Background: the top cover of a spraying drone's body is removed for service and has to shed rain and rinsing water. Take heights from the arm axes and positions from the body's centre, with y aft.

- Lower edge at 1.5, on a sponge strip along the lower cover's rim. That rim is twelve-sided: 157 mm out at the six arms, 162 between, 171 at the nose, 166 at the tail.
- Six arms every 60° from x, with seals that need a 46 mm round opening centred at height 0. The seal's groove is 3.5 mm wide.
- Flight controller, 46 × 72 mm, at the centre, top at 60; cables above it need 15 mm.
- M3 posts: tops at 42 at (±123, 4) and (±114, 54); top at 52 at (0, -136).
- Satellite and radio receivers work beneath it.
- Height limit 150.
- Sunlight, chemicals, outdoor use.
- 200 needed each year.

The receivers sit underneath, so the cover must be a plastic that radio passes. I choose ASA for its resistance to sun. Vacuum forming fits a single large shell at 200 a year.

The walls are 2 mm with 3° draft. A 26 mm skirt stands on the rim, then a 70 mm shoulder radius leads into a curved roof with its crown at 84. About 20 mm is left over the controller for cables.

The roof is higher than the posts, so I bring the skin down to them. A scoop in each flank has its floor at 44, resting on two posts, and runs out through the side so that water drains. At the nose a conical dimple comes down to 54. The screws are then short, and they clamp skin against post without bending the roof.

Half-round notches for the arm seals are trimmed afterwards, since forming leaves a closed skin. Five 3.4 mm holes take the screws.

The model, in build123d:

```python
"""Canopy."""

import math
from build123d import *

ARM_STEP = 60
CLEAR = {2.5: 2.9, 3: 3.4, 4: 4.5, 5: 5.5}
BODY_FLAT, BODY_CORNER, BODY_NOSE, BODY_TAIL = 157, 162, 171, 166      # from the centre to the twelve sides
BODY_ROUND, BODY_DRAFT, SKIN = 60, 3, 2
CANOPY_SKIRT, CANOPY_SHOULDER, CANOPY_SWEEP = 26, 70, 72               # skirt height; radius and angle of the shoulder
CROWN_Z, CROWN_Y, ROOF_R, ROOF_YAW = 84, 5, 390, 5
ROOF = [(-25, 0), (42, -2), (51, -8), (84, -13), (93, -21), (125, -31), (180, -62)]      # spine, band and flank, across
SCOOP_Z, SCOOP_SLOPE = 44, 35
SCOOP = [(122, -42), (200, -42), (200, 72), (100, 72)]
CANOPY_SCREWS = [(s * x, y) for s in (1, -1) for x, y in ((123, 4), (114, 54))]
NOSE_SCREW, DIMPLE_D, DIMPLE_SLOPE = (0, -136), 10, 30
NOTCH_D = 46
SEAM = 1.5
PLATE_T = 3
CLAMP_UP = 24
DECK_Z = CLAMP_UP + PLATE_T
POST_NOSE = 25
DIMPLE_Z = DECK_Z + POST_NOSE + SKIN
UP = (Align.CENTER, Align.CENTER, Align.MIN)
DOWN = (Align.CENTER, Align.CENTER, Align.MAX)


def drill(d, depth):
    """A hole from the current locations downward."""
    Cylinder(d / 2, depth, align=DOWN, mode=Mode.SUBTRACT)


def twelve_sides(flat, corner, nose, tail, radius, z=0):
    """The body's plan: a side square to each arm, and one between each two."""
    sides = [(math.radians(a), flat if a % ARM_STEP == 0 else {90: tail, 270: nose}.get(a, corner)) for a in range(0, 360, 30)]
    corners = [((p * math.sin(b) - q * math.sin(a)) / math.sin(b - a), (q * math.cos(a) - p * math.cos(b)) / math.sin(b - a))
               for (a, p), (b, q) in zip(sides, sides[1:] + sides[:1])]
    with BuildSketch(Plane.XY.offset(z)) as sketch:
        Polygon(*corners, align=None)
        fillet(sketch.vertices(), radius)
    return sketch.sketch


def body_plan(inset, z):
    return twelve_sides(*(v - inset for v in (BODY_FLAT, BODY_CORNER, BODY_NOSE, BODY_TAIL, BODY_ROUND)), z)


def cut_arm_notches():
    for k in range(6):
        with Locations(Rot(0, 0, ARM_STEP * k) * Pos(BODY_FLAT + 5, 0, 0) * Rot(0, 90, 0)):
            drill(NOTCH_D, 14)


def canopy_form(wall):
    """The canopy's outside, or the room inside a wall: a shouldered skirt under a stepped roof, with a scoop in each flank."""
    lean = math.tan(math.radians(BODY_DRAFT))
    start, shoulder = math.radians(BODY_DRAFT), CANOPY_SHOULDER - wall
    turns = [math.radians(BODY_DRAFT + (CANOPY_SWEEP - BODY_DRAFT) * k / 5) for k in range(6)]
    centre = (lean * CANOPY_SKIRT + CANOPY_SHOULDER * math.cos(start), CANOPY_SKIRT - CANOPY_SHOULDER * math.sin(start))
    rings = [body_plan(centre[0] - shoulder * math.cos(a), centre[1] + shoulder * math.sin(a)) for a in turns]
    with BuildSketch(Plane.XZ) as rib:
        Polygon(*[(x, ROOF_R + z) for x, z in ROOF], (ROOF[-1][0], 100), (ROOF[0][0], 100), align=None)
        creases = [v for v in rib.vertices() if ROOF[0][0] + 1 < v.X < ROOF[-1][0] - 1]
        fillet(creases, 8)
        if wall:
            offset(amount=-wall)
    with BuildPart() as roof:
        revolve(rib.sketch.rotate(Axis.X, -45), Axis.X, 90)
    with BuildSketch(Plane.XY.offset(SCOOP_Z - wall)) as scoop:
        Polygon(*SCOOP, align=None)
        fillet(scoop.vertices(), 10)
        if wall:
            offset(amount=wall * math.tan(math.radians(45 - SCOOP_SLOPE / 2)))
    with BuildPart() as form:
        loft([body_plan(wall / math.cos(start), 0), rings[0]], ruled=True)
        loft(rings, clean=False)
        add(Pos(0, CROWN_Y, CROWN_Z - ROOF_R) * Rot(0, 0, -ROOF_YAW) * roof.part, mode=Mode.INTERSECT, clean=False)
        extrude(scoop.sketch, 30, taper=-SCOOP_SLOPE, mode=Mode.SUBTRACT, clean=False)
        split(bisect_by=Plane.YZ)
        mirror(about=Plane.YZ)
        floor = DIMPLE_D / 2 + wall * math.tan(math.radians(45 - DIMPLE_SLOPE / 2))
        with Locations(Pos(*NOSE_SCREW, DIMPLE_Z - wall) * Rot(0, 0, -90)):
            Cone(floor, floor + 30 * math.tan(math.radians(DIMPLE_SLOPE)), 30, align=UP, mode=Mode.SUBTRACT)
    return form.part


with BuildPart() as canopy:
    add(canopy_form(0))
    add(canopy_form(SKIN), mode=Mode.SUBTRACT)
    split(bisect_by=Plane.XY.offset(SEAM))
    cut_arm_notches()
    with Locations(*[(x, y, SCOOP_Z + 1) for x, y in CANOPY_SCREWS], (*NOSE_SCREW, DIMPLE_Z + 1)):
        drill(CLEAR[3], SKIN + 2)

result = canopy.part
```
